- Keeps a lithium-polymer battery in place under a robot's lowest plate. The battery comes off downward by hand.
- Datum: on the plate's underside, above the battery's centre; x ahead, depth measured downward.
- Battery: 58 long, 16 wide, 31 tall, 59 g, standing on edge on a 2 mm rubber pad. A charging socket sticks out 3 mm at its rear end, starting about 12 mm from the battery's upper face.
- A hook-and-loop strap, 10 wide and 1 thick, goes round the battery at x = 0.
- Plate: 3 mm, with 3.4 mm holes at x = -10 and 20 for M3 countersunk screws.
- Wheel units sweep past 16.9 mm to either side.
- Nothing hard may press on the cells. Needed: one a year.

The strap holds the battery up and itself hangs on the tray's floor, so the tray locates the battery and passes its weight, 0.6 N, to the two screws. A shallow box does for that, printed in PA12, with 1.5 mm walls and 0.6 mm of room all round the battery.

The walls are 10 mm tall. Less the 2.4 mm floor and the 2 mm pad, they hold the battery's edge over 5.6 mm, and they end well before the charging socket, which stays free for a plug. Outside, the tray is 20.2 mm wide, so the wheel units pass 6.8 mm away.

At the middle, both side walls are open over 11 mm. The floor there thins to a bridge of 1.2 mm, with a gap of 1.2 mm between it and the plate. The strap passes through that gap and does not lift the tray off the plate. The bridge spans 11 mm and is 16 mm wide. The battery's weight bends it to 0.4 MPa, and a strap drawn to 10 N on each side to about 14 MPa; PA12 bears some 45 MPa.

The screw heads sink into the floor, and the pad covers them, so the cells rest on rubber only.

The model, in CadQuery:

```python
"""Battery tray, drawn upside down: z = 0 lies against the plate, and +z is depth below it.

BATTERY_AT and TRAY_SCREWS are measured from the robot's centre; the tray's own origin is above the battery's centre.
"""

import cadquery as cq

M3_CLEAR = 3.4
BATTERY_AT = (-60, 0)
BATTERY_L = 58
BATTERY_W = 16
STRAP_W = 10
STRAP_T = 1
TRAY_FLOOR, TRAY_WALL, TRAY_H, TRAY_PLAY, TRAY_SCREWS = 2.4, 1.5, 10, 1.2, [(-70, 0), (-40, 0)]


def level(z):
    return cq.Workplane("XY", origin=(0, 0, z))


room = (BATTERY_L + TRAY_PLAY, BATTERY_W + TRAY_PLAY)
pocket = level(TRAY_FLOOR).rect(*room).extrude(TRAY_H).edges("|Z").fillet(1)

# the strap's way between floor and plate, and through the walls
strap_way = (
    level(0)
    .rect(STRAP_W + 1, 2 * BATTERY_W)
    .extrude(2 * TRAY_H)
    .cut(level(STRAP_T + 0.2).rect(STRAP_W + 1, BATTERY_W).extrude(TRAY_FLOOR))
)

tray = (
    level(0)
    .rect(room[0] + 2 * TRAY_WALL, room[1] + 2 * TRAY_WALL)
    .extrude(TRAY_H)
    .edges("|Z")
    .fillet(2.5)
    .cut(pocket)
    .cut(strap_way)
    .copyWorkplane(level(TRAY_FLOOR))
    .pushPoints([(x - BATTERY_AT[0], BATTERY_AT[1] - y) for x, y in TRAY_SCREWS])
    .cskHole(M3_CLEAR, 2 * 3.4, 90)
)

result = tray
```
